Between a motor drive board and its aluminium heat sink there is a gap that this part must fill, so that heat crosses and current does not.

- The gap is 1.2 mm nominal and varies by a tenth or two with the stack of parts.
- The sink offers two flat lands, both 50 mm wide in x: one from y = 28 to 34 mm, the other from y = 39.5 to 50 mm.
- In the groove between them, small parts hang from the board within 20 mm of the middle. Nothing may press on them.
- At most 0.3 K/W across the gap.
- The board is held by light M3 screws and must not bow.
- It has to stay in place while the board is lowered, out of the fitter's sight.
- Up to 115 °C, where the arm stops; from 100 °C its torque is cut back.
- Two per robot arm, 800 a year.

Paste cannot bridge 1.2 mm or promise insulation, and a hard pad would bow the board. I choose a very soft silicone gap filler of 6 W/m K, self-adhesive on the sink's side so that it stays put, and cut it from sheet.

The sheet is 1.5 mm thick. Squeezed to 1.2 mm it gives up 20%, which keeps contact when the gap grows by a tenth or two. The lands offer 50 × (6 + 10.5) = 825 mm², so the resistance is 0.0012/(6 × 0.000825) = 0.24 K/W.

The outline is 50 × 22 mm, covering both lands. A window of 40 × 5.5 mm frees the hanging parts. It stops 5 mm short of each side, so the two strips stay joined and the fitter places one piece instead of two. Corners have a 1 mm radius, which makes the soft sheet less ready to tear.

The model, in CadQuery:

```python
"""Thermal pad. Very soft, insulating gap filler of 6 W/m K, which the board squeezes onto the heat sink."""

import cadquery as cq

HEAT_SINK = dict(w=50, nose=28, leg=(40, 50), groove=(34, 39.5))
THERMAL_PAD_T = 1.5
THERMAL_WINDOW = 40


def rounded_block(near, far, width):
    return (
        cq.Workplane("XY", origin=(0, (near + far) / 2, 0))
        .rect(width, far - near)
        .extrude(THERMAL_PAD_T)
        .edges("|Z")
        .fillet(1)
    )


s = HEAT_SINK
pad = rounded_block(s["nose"], s["leg"][1], s["w"]).cut(rounded_block(*s["groove"], THERMAL_WINDOW))

result = pad
```
